Each side of a quadcopter has a small box with an infrared board inside. The box is open toward the craft's middle, and this piece closes it after the board is in. Two per craft, so 80,000 a year.

Take x outward from the craft's centre and z up from its belly. The joint face runs from x 97.6 at z 4.5 to x 98.7 at z 25.2, leaning 3°. The box is part of the craft's frame, moulded in glass-filled nylon (PA6-GF30). It is 13 wide outside at its foot and 12.5 at the top. Its side walls and roof are 1.1 thick, and the roof's top is at z 25.2. The inner side walls draw in from 5.25 to 5.15 either side of the middle between z 14.6 and 23.6. Right at the joint face their back corners slant in further, to 5.06 at z 14.6.

A cable connector on the board's back, 6.6 wide, reaches inward to x 99. The board's guides begin at x 99.4.

The only load is rotor wash. It is fitted by hand and stays shut for life.

With no load to carry, the hatch needs no screws: it is glued to the box's rim. PC-ABS takes glue well and moulds cleanly at this size. The box's nylon takes it less readily, so its rim is roughened and wiped clean first, and the glue is a two-part one whose maker lists both plastics.

The plate is 1.2 mm thick and 12.6 wide at the joint, with its long edges bevelled toward the rotors. Its rim thickens upward by 3°, so it meets the leaning joint face all the way and the glue line stays even.

Two lips, 1.2 mm thick, reach in to x 99.2, just short of the board's guides. They clear the box's walls by 0.15 to 0.25 mm, but by only 0.06 mm at the joint face beside their lower ends, where the box's corners slant in. So the hatch centres itself while the glue sets. They stand 7.6 mm apart and pass either side of the 6.6 mm connector, and the wedge behind the plate is cut away between them.

The mould parts at the back of the plate. Two shallow grooves mark the top of the outer face.

CAD program (build123d, mm):

```python
"""Sensor hatch. Closes a sensor box toward the rotors; its two lips locate it between the box's walls."""

import math
from build123d import *

DRAFT = 0.6
SHUT = 3  # the lean of a face on which cavity and core shut
WALL = 1.1
INSIDE_R = 0.5
BOX_BACK, BOX_HALF, BOX_TOP = 96.2, 6.5, 25.2
HATCH_X, HATCH_Z = 97.6, 4.5  # the foot of the joint between each sensor box and its hatch
HATCH_LIP, HATCH_LIP_END = (3.8, 5), 99.2
IR_BOARD = (19, 10)
SIDE_WINDOW_Z = BOX_TOP - WALL - IR_BOARD[0] / 2


def tan(degrees):
    return math.tan(math.radians(degrees))


def about_x(half):
    """An outline that is symmetric about the x axis, from its upper half."""
    return [(x, -y) for x, y in half] + [p for p in half[::-1] if p[1]]


def rect(x0, x1, y0, y1):
    return [(x0, y0), (x1, y0), (x1, y1), (x0, y1)]


def outline(points, radius=0):
    """A face from corners (x, y) or (x, y, corner radius), facing +z."""
    if sum(a[0] * b[1] - a[1] * b[0] for a, b in zip(points, points[1:] + points[:1])) < 0:
        points = points[::-1]
    face = Face(Wire.make_polygon([p[:2] for p in points]))
    for p in points:
        if r := p[2] if len(p) > 2 else radius:
            face = face.fillet_2d(r, [face.vertices().sort_by_distance((*p[:2], 0))[0]])
    return face


def prism(points, root, tip, taper=DRAFT, radius=0, mode=Mode.ADD, on=Plane.XY):
    """Extrudes an outline from the level root to the level tip, narrowing by its draft."""
    face = outline(points, radius)
    face = on.offset(root) * (face if tip > root else -face)
    extrude(face, amount=abs(tip - root), taper=taper, mode=mode)


def flipped(points, sx=1, sy=1):
    return [(p[0] * sx, p[1] * sy, *p[2:]) for p in points]


HATCH_TOP_X = HATCH_X + (BOX_TOP - HATCH_Z) * tan(SHUT)  # the joint leans, as the mould shuts on it

half, roof = BOX_HALF - 0.2, BOX_TOP - WALL
with BuildPart() as hatch:
    prism(about_x([(BOX_BACK + 0.2, half - 1.3), (HATCH_X, half)]), HATCH_Z, BOX_TOP, 0)
    prism([(HATCH_X, HATCH_Z), (HATCH_TOP_X, BOX_TOP), (HATCH_X, BOX_TOP)], -half, half, 0, on=Plane.XZ)  # its rim follows the joint's lean
    prism(rect(HATCH_X, HATCH_TOP_X, -HATCH_LIP[0], HATCH_LIP[0]), HATCH_Z, roof, 0, mode=Mode.SUBTRACT)
    for s in (1, -1):
        prism(flipped(rect(HATCH_X, HATCH_LIP_END, *HATCH_LIP), sy=s), SIDE_WINDOW_Z, roof - INSIDE_R, 0)
        prism(flipped(rect(BOX_BACK, BOX_BACK + 0.6, 1.6, 2.7), sy=s), BOX_TOP - 3, BOX_TOP, 0, mode=Mode.SUBTRACT)

result = hatch.part
```
